Each of an underwater gripper's two smooth plastic jaws needs a non-slip surface in the hollow where it closes on steel pipes, pressing with up to 300 N. The jaw's section there is 14 x 32 mm with 4 mm corner radii, and the hollow's floor is flat for 27 mm between two raised ends; whatever goes there has to pass over the jaw's tip, 29 x 32 mm, and may stand at most 3 mm above the floor. It works in sea water and sun, wears out, and should be replaced on deck by hand; 120 a year, without spares.

A rubber band that holds by its own stretch needs no glue or screws, and a crew can swap it by hand. EPDM stands sea water and sunlight.

I cut it from extruded rubber box section, in lengths of 26 mm. That fits the 27 mm of flat floor, and the raised ends keep it from creeping off under load.

Inside it measures 13.2 x 31.2 mm, 0.4 mm under the jaw on every side. Fitted, it is stretched by about 3%, enough to lie tight. Going over the tip it must stretch by roughly 40%, which this rubber allows.

The wall is 2.4 mm, so the band stands a little over 2 mm proud of the jaw, under the 3 mm limit. Its corners follow the jaw's radii, so the wall is even all round. Since the section is the same along its length, a straight cut is the only work.

CAD program (CadQuery, mm):

```python
"""Jaw sleeve. A rubber band, stretched over the jaw's tip; it lies in the hollow, between heel and hook."""

import cadquery as cq

JAW_H = 32
JAW_HALF = 31
JAW_EDGE = 4
BAND_FROM, BAND_TO, BAND_T, BAND_GRIP, JAW_NECK = 58, 84, 2, 0.4, 17

outer = (
    cq.Workplane("YZ", origin=(BAND_FROM, (JAW_NECK + JAW_HALF) / 2, 0))
    .rect(JAW_HALF - JAW_NECK + 2 * BAND_T, JAW_H + 2 * BAND_T)
    .extrude(BAND_TO - BAND_FROM)
    .edges("|X")
    .fillet(JAW_EDGE + BAND_T)
)
inner = (
    cq.Workplane("YZ", origin=(BAND_FROM, (JAW_NECK + JAW_HALF) / 2, 0))
    .rect(JAW_HALF - JAW_NECK - 2 * BAND_GRIP, JAW_H - 2 * BAND_GRIP)
    .extrude(BAND_TO - BAND_FROM)
    .edges("|X")
    .fillet(JAW_EDGE - BAND_GRIP)
)

result = outer.cut(inner)
```
